Base of a cheap folding quadcopter, 100,000 a year. Datum: craft centre, nose −y, ground z 0, mm.

- Arms: four eyes, z 25 to 33, on vertical axes at x ±47.7, y ±63.5. Bores taper from 5.37 (bottom) to 5.15. They open 36° off x and fold 130° toward the waist, each on a 5 × 1.5 rubber ring.
- Arm catches: holes at least 5.64 and 3.14 across, at (−18.5, 0) and (−13.5, −5.3) from each hinge, x along the open arm, y toward the waist; underside z 25.2.
- Upper shell: seam z 28; over each hinge a pocket 5.3 across, z 33 to 34. 1.7 screws: one down into each hinge post, one up through each larger catch hole into a boss at z 32.9.
- Battery: 33.4 wide, z 11.9 to 23.3, foot bevelled 2.4; enters from the tail up to y −3, never upside down. Its latch's barb, 13.4 wide, y 61 to 64, reaches down to z 10.8.
- Bay roof: underside z 23.45.
- Main board: underside z 27.6, screws (±7.6, −33) and (±11, −5.5); power switch on top at (0, −33), pressed from above.
- Battery plug: y −5.5, 8 wide, underside z 16.7.
- Chin: top z 21, screws (±12.9, −52.9).
- Camera pins: 3 across, x ±7.2 to 8.8, y −57, z 14, open above.
- Camera ribbon: 6 wide, up through the throat at y −51.
- Nose fascia: in the front wall, lower edge z 25.8, 32 wide there and 34.6 from z 27 up; back y −71.55.
- Landing: 8.3 N upward, 37 from one hinge.

So many fixed points in one piece call for moulding, and ABS is cheap and tough enough for hard landings. The skin is 0.9 mm.

Each hinge post is 4.9 mm across near its top and widens downward at 0.8°, as the eye's bore does. The clearance therefore stays near 0.23 mm along the whole eye. The post reaches z 34, above the arm, so the upper shell can hold its tip too. It is cored from below to keep the wall thin.

The catches stand on a post and a peg, tied by low ribs, so they can't turn.

Ribs at y 6, 28 and 50 carry the bay roof. The battery slides on two runners and a sill at z 11.8, 0.1 mm below it. Wedges on the sill pass the bevelled foot and stop a pack that is upside down.

A bulkhead at y −5.5 holds the plug. Two fingers reach down from the throat and close the camera's pin seats from above.

The part in CadQuery (millimetres):

```python
"""Lower shell."""

import math
import cadquery as cq

WALL, SKIN = 1.0, 0.9  # arms and fittings; shells and covers
DRAFT = 1.0  # walls
FINE_DRAFT = 0.8  # ribs, bosses and bores
PLAY, LEAD_IN = 0.1, 0.3
BIG_PILOT = 1.35
BIG_CLEAR = 1.9
BIG_BOSS = 3.6
BIG_SINK = 3.7
THICK_RING_GAP = 1.2
SEAM = 28
BELLY = 10
BELLY_R = 3
NOSE, TAIL, TAIL_BOW = -74, 69, 6
NOSE_LEAN, TAIL_LEAN, SIDE_LEAN = 2, 7, 3
BODY_ROWS = [  # y, half width at the seam, crease height, deck half width, deck height, crown, step under the deck, belly half width
    (-75, 19.3, 36.6, 14.6, 40.3, 0.05, 0.3, 15.5),
    (-54, 23.8, 36.6, 15.0, 44.1, 0.05, 0.3, 20.0),
    (-33, 26.2, 36.2, 14.8, 46.5, 0.05, 0.3, 22.0),
    (-12, 26.5, 35.5, 14.2, 47.6, 0.05, 0.3, 22.3),
    (9, 25.9, 34.8, 13.5, 47.3, 0.3, 0.3, 22.3),
    (30, 25.0, 34.2, 13.2, 45.8, 0.8, 0.4, 22.0),
    (51, 23.2, 33.5, 13.2, 43.6, 1.2, 1.0, 21.0),
    (72, 20.2, 32.3, 13.2, 39.6, 1.6, 2.4, 18.8),
]
THROAT_Y, THROAT_Z, JAW_Y, JAW_Z = -50, 21, -61.5, 24  # the belly steps up under the nose
LINE_Y, LINE_W, LINE_DEPTH, LINE_SWEEP = -3, 0.6, 0.1, 8  # styling line down each flank
VENT_W, VENT_PITCH = 1.8, 3
VENTS = [(-42, 10, 10), (-12.5, 8, 10), (12, 27, 10), (43, 27, 10)]  # y, length, count
HINGE_X = 47.7
HINGE_Y = 63.5
ARM_ANGLE = 36
STUB_R, STUB_LENGTH, STUB_BOTTOM = 9.2, 33, 22
FORK_OUTER, FORK_INNER, FORK_GAP = -5, -21, 0.3
HINGE_POST = 5
HINGE_COLLAR = 7.4
POST_TOP = 34
DETENT_PINS = [((-18.5, 0), 5.5), ((-13.5, -5.3), 3)]
DETENT_Z = 25.2
DETENT_H = 7.6
STUB_POST_TOP = DETENT_Z + DETENT_H + PLAY
STUB_SEAT = STUB_POST_TOP - WALL
ARM_BOTTOM = 25
BUTTON_Y = -33
FASCIA = [(16, 25.8), (17.3, 27), (17.3, 35.2), (13, 38.5)]  # half outline
FASCIA_FLANGE = -1.45
FASCIA_RIBS = 6
CHIN_SLOT = 7.1
CHIN_SCREW = (12.9, -52.9)
PIVOT_Y = -57
PIVOT_Z = 14
PIVOT_D = 3
RIBBON_W = 6
PACK_X = 16.7
PACK_FRONT = -3
PACK_BOTTOM = 11.9
PACK_H = 11.4
PACK_BEVEL = 2.4
BAY_PLAY = 0.3
HEADROOM = 0.15
SILL_FRONT, SILL_TOP, RUNNER_X = 59, PACK_BOTTOM - PLAY, 12
LATCH_W = 16
LATCH_CATCH = 64
CHARGER_T = 0.8
CHARGER_Z = 15.9
PLUG_W = 8
PLUG_Z = CHARGER_Z + CHARGER_T
ROOF_Z = PACK_BOTTOM + PACK_H + HEADROOM
ROOF_X = 18.6
BAY_RIBS = (6, 28, 50)
BULKHEAD_Y = -5.5
BOARD_Z = 27.6
BOARD_SCREWS = [(s * x, y) for x, y in ((7.6, BUTTON_Y), (11, BULKHEAD_Y)) for s in (1, -1)]  # the front two stand beside the switch and take its push
CORNERS = {"front left": (1, -1), "front right": (-1, -1), "rear left": (1, 1), "rear right": (-1, 1)}
HANDS = [-sx * sy for sx, sy in CORNERS.values()]
HINGES = [
    cq.Location((sx * HINGE_X, sy * HINGE_Y, 0), (0, 0, 1), sy * (90 - sx * (90 - ARM_ANGLE)))
    for sx, sy in CORNERS.values()
]


def rise(angle):
    return math.tan(math.radians(angle))


def cone(d, start, other, end):
    """A cone, d across at its start and other at its end."""
    up = math.copysign(1, end - start)
    return cq.Workplane(
        obj=cq.Solid.makeCone(d / 2, other / 2, abs(end - start), cq.Vector(0, 0, start), cq.Vector(0, 0, up))
    )


def post(d, root, tip):
    """A drafted boss or bore, d across at its tip and wider toward its root."""
    return cone(d + 2 * abs(tip - root) * rise(FINE_DRAFT), root, d, tip)


def dowel(d, root, tip):
    """A drafted pin, with a lead-in at its tip."""
    shoulder = tip - math.copysign(LEAD_IN, tip - root)
    return post(d, root, shoulder).union(cone(d, shoulder, d - 2 * LEAD_IN, tip))


def pin(d, start, end):
    """A straight pin or hole."""
    return cq.Workplane("XY", origin=(0, 0, start)).circle(d / 2).extrude(end - start)


def pilot(d, mouth, floor):
    """A drafted hole for a thread-forming screw, d across 2.5 under its mouth."""
    return post(d - 2 * (abs(floor - mouth) - 2.5) * rise(FINE_DRAFT), mouth, floor)


def rib(x, y, root, tip):
    """A drafted rib or slot, x by y at its tip and thicker toward its root."""
    more = 2 * abs(tip - root) * rise(FINE_DRAFT)
    return (
        cq.Workplane("XY", origin=(0, 0, root))
        .rect(x + more, y + more)
        .workplane(offset=tip - root)
        .rect(x, y)
        .loft(ruled=True)
    )


def bar(length, width, root, tip):
    """A round-ended bar along x, length between its end centres."""
    return cq.Workplane("XY", origin=(0, 0, root)).slot2D(length + width, width).extrude(tip - root)


def put(tool, places):
    """Copies of a tool at some places."""
    return cq.Workplane(obj=cq.Compound.makeCompound([tool.val().moved(place) for place in places]))


def pair(x, y):
    """One place on either side of the fuselage."""
    return [cq.Location((s * x, y, 0)) for s in (1, -1)]


def at_hinges(x, y=0, angle=0):
    """One place in each of the four stubs."""
    return [hinge * cq.Location((x, hand * y, 0), (0, 0, 1), hand * angle) for hinge, hand in zip(HINGES, HANDS)]


def body_plan(inset):
    """Nose and tail walls of the shell below the seam."""
    ends = []
    for away in (-2, 24):
        nose, tail = NOSE + inset + away * rise(NOSE_LEAN), TAIL - inset - away * rise(TAIL_LEAN)
        ends.append(
            cq.Workplane("XY", origin=(0, 0, SEAM - away))
            .moveTo(30, tail - TAIL_BOW)
            .threePointArc((0, tail), (-30, tail - TAIL_BOW))
            .lineTo(-30, nose)
            .lineTo(30, nose)
            .close()
            .val()
        )
    return cq.Workplane(obj=cq.Solid.makeLoft(ends, True))


def upper_body(inset):
    """The flanks and deck of the fuselage above the seam, less inset; a room reaches past the seam."""
    sections = []
    for y, half, crease, deck, high, crown, step, _ in BODY_ROWS:
        foot = SEAM - (inset > 0)
        side = [(half - inset - (z - SEAM) * rise(SIDE_LEAN), z) for z in (foot, crease - 0.45 * inset)]
        edge = (deck - (0.6 + 0.15 * step) * inset, high - 1.02 * inset)
        shoulder = (edge[0] + 0.3 * step, edge[1] - step)
        bulge = -0.05 * math.dist(side[1], shoulder)
        sections.append(
            cq.Workplane("XZ", origin=(0, y, 0))
            .moveTo(*side[0])
            .lineTo(*side[1])
            .sagittaArc(shoulder, bulge)
            .lineTo(*edge)
            .sagittaArc((-edge[0], edge[1]), -crown)
            .lineTo(-shoulder[0], shoulder[1])
            .sagittaArc((-side[1][0], side[1][1]), bulge)
            .lineTo(-side[0][0], foot)
            .close()
            .val()
        )
    return cq.Workplane(obj=cq.Solid.makeLoft(sections))


def lower_body(inset=0.0):
    """The fuselage below the seam, less inset all round; a room reaches past the seam."""
    sections = []
    for y, half, *_, belly in BODY_ROWS:
        lean = (half - belly) / (SEAM - BELLY)
        side = [(half - inset * math.hypot(1, lean) + (z - SEAM) * lean, z) for z in (BELLY + inset, SEAM + (inset > 0))]
        outline = [cq.Vector(x, z) for x, z in [*side, *[(-x, z) for x, z in side[::-1]]]]
        section = cq.Face.makeFromWires(cq.Wire.makePolygon(outline, close=True))
        corners = cq.Workplane(obj=section).vertices("<Y").vals()
        section = section.fillet2D(BELLY_R - inset, corners)
        sections.append(section.outerWire().moved(cq.Plane.XZ((0, y, 0)).location))
    throat = THROAT_Y + inset
    under_nose = (
        cq.Workplane("YZ")
        .polyline([
            (NOSE - 4, 0),
            (throat + THROAT_Z * rise(DRAFT), 0),
            (throat, THROAT_Z + inset),
            (JAW_Y, THROAT_Z + inset),
            (NOSE - 4, JAW_Z + 1 + 1.03 * inset),
        ])
        .close()
        .extrude(40, both=True)
    )
    return cq.Workplane(obj=cq.Solid.makeLoft(sections)).intersect(body_plan(inset)).cut(under_nose)


def stub(inset):
    """The lower half of a shoulder stub."""
    past = inset > 0
    top, bottom = SEAM + past, STUB_BOTTOM + inset
    r = STUB_R - inset + past * rise(DRAFT)
    tip_r = r - (top - bottom) * rise(DRAFT)
    return (
        cq.Workplane("XY", origin=(-STUB_LENGTH / 2, 0, top))
        .slot2D(STUB_LENGTH + 2 * r, 2 * r)
        .workplane(offset=bottom - top)
        .slot2D(STUB_LENGTH + 2 * tip_r, 2 * tip_r)
        .loft(ruled=True)
        .faces("<Z")
        .edges()
        .fillet(1.6 - inset)
    )


def shell_skin(inset):
    """Fuselage and four stubs of the shell as a solid."""
    return lower_body(inset).union(put(stub(inset), at_hinges(0)))


def forks():
    """The room that the four arms swing in."""
    cheek = ARM_BOTTOM - FORK_GAP
    reach = STUB_R + 3
    outer = rib(reach - FORK_OUTER, 2 * reach, SEAM + 1, cheek)
    inner = rib(reach - FORK_INNER, reach, SEAM + 1, cheek)
    return put(outer, at_hinges((reach + FORK_OUTER) / 2)).union(
        put(inner, at_hinges((reach + FORK_INNER) / 2, reach / 2))
    )


def nose_window():
    edge = [
        (x + PLAY + (FASCIA[2][1] - SEAM) * rise(FINE_DRAFT) * (z < SEAM), z + math.copysign(PLAY, z - SEAM))
        for x, z in FASCIA
    ]
    return (
        cq.Workplane("XZ", origin=(0, NOSE - 2, 0))
        .polyline([*edge, *[(-x, z) for x, z in edge[::-1]]])
        .close()
        .extrude(FASCIA_FLANGE - 2)
    )


def bay_mouth():
    return rib(2 * (PACK_X + BAY_PLAY - 0.15), 14, SEAM + 1, SILL_TOP).translate((0, TAIL, 0))


def styling_line():
    ends = [(LINE_Y - LINE_SWEEP, BELLY + BELLY_R + 1), (LINE_Y, SEAM + 0.1)]
    return (
        cq.Workplane("YZ")
        .polyline([*[(y + LINE_W / 2, z) for y, z in ends], *[(y - LINE_W / 2, z) for y, z in ends[::-1]]])
        .close()
        .extrude(30, both=True)
        .cut(lower_body(LINE_DEPTH))
    )


def make_lower_shell():
    floor, stub_floor, (screw, peg) = BELLY + WALL / 2, STUB_BOTTOM + WALL / 2, (at for at, _ in DETENT_PINS)
    mid_wall = lower_body(WALL / 2)

    # ribs that carry the bay's roof and back its rails, and stops behind the fascia
    # the battery slides over a sill, which stiffens the tail, and on two runners
    ribs = rib(2 * ROOF_X + 2, 2 * (TAIL - SILL_FRONT), BELLY, SILL_TOP).translate((0, TAIL, 0))
    for y in BAY_RIBS:
        ribs = ribs.union(put(rib(12, SKIN, BELLY, ROOF_Z), pair(PACK_X + BAY_PLAY + SKIN + PLAY + 6, y)))
    runner = rib(WALL, SILL_FRONT + 1 - PACK_FRONT, BELLY, SILL_TOP)
    ribs = ribs.union(put(runner, pair(RUNNER_X, (PACK_FRONT + SILL_FRONT + 1) / 2)))
    # wedges on the sill refuse a pack that is upside down
    toe, side = PACK_X - PACK_BEVEL + 2 * PLAY, PACK_X + BAY_PLAY + 0.2
    wedges = (
        cq.Workplane("XZ", origin=(0, SILL_FRONT + 1, 0))
        .polyline([
            (toe, SILL_TOP),
            (side + 0.6, SILL_TOP),
            (side + 0.6, SILL_TOP + side - toe),
            (side, SILL_TOP + side - toe),
        ])
        .close()
        .extrude(SILL_FRONT - TAIL)
        .mirror("YZ", union=True)
    )
    stop = rib(WALL, 3, THROAT_Z, FASCIA[0][1] + 1)
    ribs = (
        ribs.union(wedges)
        .union(put(stop, pair(FASCIA_RIBS, NOSE - FASCIA_FLANGE + WALL + PLAY + 1.5)))
        .intersect(mid_wall)
    )

    # locate the upper shell
    tab = rib(6, SKIN - 0.15, ROOF_Z, SEAM + 1.5)
    above_seam = cq.Workplane("XY", origin=(0, 0, SEAM + 5)).box(100, 200, 10)
    tab_room = mid_wall.cut(above_seam).union(upper_body(SKIN + PLAY))
    tabs = put(tab, [place for y in BAY_RIBS[:2] for place in pair(ROOF_X + 3 + 3, y)]).intersect(tab_room)

    shell = (
        shell_skin(0)
        .cut(shell_skin(SKIN))
        .cut(forks())
        .cut(nose_window())
        .cut(bay_mouth())
        .cut(styling_line())
        .union(ribs)
        .union(tabs)
    )

    # hinge posts, and the screw posts and pegs that carry the detents, tied by low ribs
    shell = (
        shell.union(put(post(HINGE_COLLAR + 0.6, stub_floor, ARM_BOTTOM - THICK_RING_GAP), at_hinges(0)))
        .union(put(dowel(HINGE_POST - 0.1, stub_floor, POST_TOP), at_hinges(0)))
        .cut(put(pilot(BIG_PILOT, POST_TOP, SEAM + 0.5), at_hinges(0)))
        .cut(put(post(HINGE_POST - 2.2 * WALL, STUB_BOTTOM, SEAM + 0.5 - WALL), at_hinges(0)))
    )
    ties = [(screw[0] - 3.5, 0), screw, peg, (peg[0], 0.9 - STUB_R)]
    for start, end in zip(ties, ties[1:]):
        x, y = [(a + b) / 2 for a, b in zip(start, end)]
        angle = math.degrees(math.atan2(end[1] - start[1], end[0] - start[0]))
        tie = bar(math.dist(start, end), WALL, stub_floor, DETENT_Z)
        shell = shell.union(put(tie, at_hinges(x, y, angle)))
    for at, d in DETENT_PINS:
        shell = shell.union(put(dowel(d, stub_floor, STUB_POST_TOP), at_hinges(*at)))
    shell = shell.cut(put(post(BIG_SINK, STUB_BOTTOM, STUB_SEAT), at_hinges(*screw)))
    shell = shell.cut(put(pin(BIG_CLEAR, STUB_SEAT, STUB_POST_TOP), at_hinges(*screw)))

    # bulkhead that holds the battery plug, and the board's bosses
    shell = shell.union(rib(2 * BOARD_SCREWS[2][0], WALL, floor, ROOF_Z).translate((0, BULKHEAD_Y, 0)))
    shell = shell.cut(rib(PLUG_W + 2 * PLAY, 4, SEAM, PLUG_Z).translate((0, BULKHEAD_Y, 0)))
    for (x, y), top in zip(BOARD_SCREWS, (BOARD_Z, BOARD_Z, ROOF_Z, ROOF_Z)):
        shell = shell.union(post(BIG_BOSS, floor, top).translate((x, y, 0)))
        shell = shell.cut(pilot(BIG_PILOT, top, top - 6).translate((x, y, 0)))

    # fingers that close the camera's seats, the chin's screw holes and the ribbon's window
    finger = rib(0.9, PIVOT_D - 0.1, THROAT_Z + WALL / 2, PIVOT_Z + PIVOT_D / 2 + 0.15)
    shell = (
        shell.union(put(finger, pair(CHIN_SLOT + 0.65, PIVOT_Y)))
        .cut(put(pin(BIG_CLEAR, THROAT_Z, SEAM), pair(*CHIN_SCREW)))
        .cut(cq.Workplane("XY", origin=(0, THROAT_Y - 4.3, THROAT_Z)).box(RIBBON_W + 1, 8, 4))
    )

    # vents and the latch's window
    depth = PACK_BOTTOM - BELLY + 1
    for y, length, count in VENTS:
        shell = shell.cut(
            cq.Workplane("XY", origin=(0, y, BELLY - 1))
            .rarray(VENT_PITCH, 1, count, 1)
            .slot2D(length, VENT_W, 90)
            .extrude(depth)
        )
    return shell.cut(
        cq.Workplane("XY", origin=(0, LATCH_CATCH + PLAY - 3.5 / 2, BELLY - 1))
        .rect(LATCH_W - 2, 3.5)
        .extrude(depth)
    )


result = make_lower_shell()
```
